- Job: close the underside of a robot arm's hollow foot against water and dust, and come off for access to the wiring.
- Datum: centre of the foot's mounting face, heights measured upward into the foot.
- Foot: a round recess, Ø158.6, opens at the mounting face. Its floor is at 3 mm. The bore to be closed is Ø138.
- Seal: a 1.5 mm O-ring lies in the recess floor, in a groove 2 mm wide and 1.25 mm deep on a Ø142.5 centreline.
- Threads in the recess floor: six M3, 7 mm deep, on Ø150, at 30° and every 60° from there.
- Stand: a flat plate bears on the mounting face, so nothing may project below 0 mm.
- Load: only the O-ring's push and water jets; the arm's forces pass through the foot.
- Environment: indoors, IP65.
- Quantity: 600 a year.

A flat disc does the job, since the groove and threads are already in the foot. I laser-cut it from 2.5 mm 5052-H32 sheet, Ø158, which leaves 0.3 mm of play all round in the recess.

The 3 mm recess settles the screws. An M3 cap head is 3 mm high and would stand out below any sheet, so the six holes are countersunk from the underside for flat heads.

The countersink is 1.66 mm deep. It would break through 1.5 mm sheet; in 2.5 mm it leaves a 0.84 mm land. The cover's outer face then sits 0.5 mm inside the mounting face, so a slight bow or a burr can't lift the foot off its stand.

The 3.4 mm holes start 1 mm outside the O-ring's groove, so the screws need no seals. The price of that screw circle is a thin rim, 0.64 mm between countersink and edge, so the countersinking has to be well centred.

CAD program (FreeCAD, mm):

```python
"""Foot cover. Z = 0 is its outer face, which sits 0.5 mm above the foot's mounting face."""

import FreeCAD as App
import Part
from FreeCAD import Vector
from math import cos, radians, sin

CLEARANCE = {2: 2.4, 2.5: 2.9, 3: 3.4, 4: 4.5, 5: 5.5, 6: 6.6, 8: 9}
SINK = 2.24  # ISO 10642: head over thread
COVER_R = 79
COVER = 2.5
COVER_SCREWS = dict(d=3, count=6, circle=75, first=30)  # circle: radius; first: angle


def polar(r, angle, z=0):
    return Vector(r * cos(radians(angle)), r * sin(radians(angle)), z)


def angles(screws):
    return [screws["first"] + k * 360 / screws["count"] for k in range(screws["count"])]


def circle_of(screws, z, flip=False):
    """Places on a bolt circle, with Z up, or down if flipped."""
    turn = App.Rotation(Vector(1, 0, 0), 180 * flip)
    return [App.Placement(polar(screws["circle"], a, z), turn) for a in angles(screws)]


def countersunk(d, depth, sunk=0):
    """The hole for an ISO 10642 screw whose head lies that far under z = 0."""
    top, hole = SINK * d / 2 + sunk, CLEARANCE[d] / 2
    shank = Part.makeCylinder(hole, depth + hole - top, Vector(0, 0, -depth))
    head = Part.makeCone(hole, top + 0.2, top - hole + 0.2, Vector(0, 0, hole - top))
    return shank.fuse(head)


def cutters(hole, spots):
    """A hole at each of the places."""
    return [hole.transformed(spot.toMatrix()) for spot in spots]


def make_foot_cover():
    cover = Part.makeCylinder(COVER_R, COVER)
    holes = cutters(countersunk(COVER_SCREWS["d"], COVER), circle_of(COVER_SCREWS, 0, flip=True))
    return cover.cut(holes).removeSplitter()


result = make_foot_cover()
Part.show(result)
```
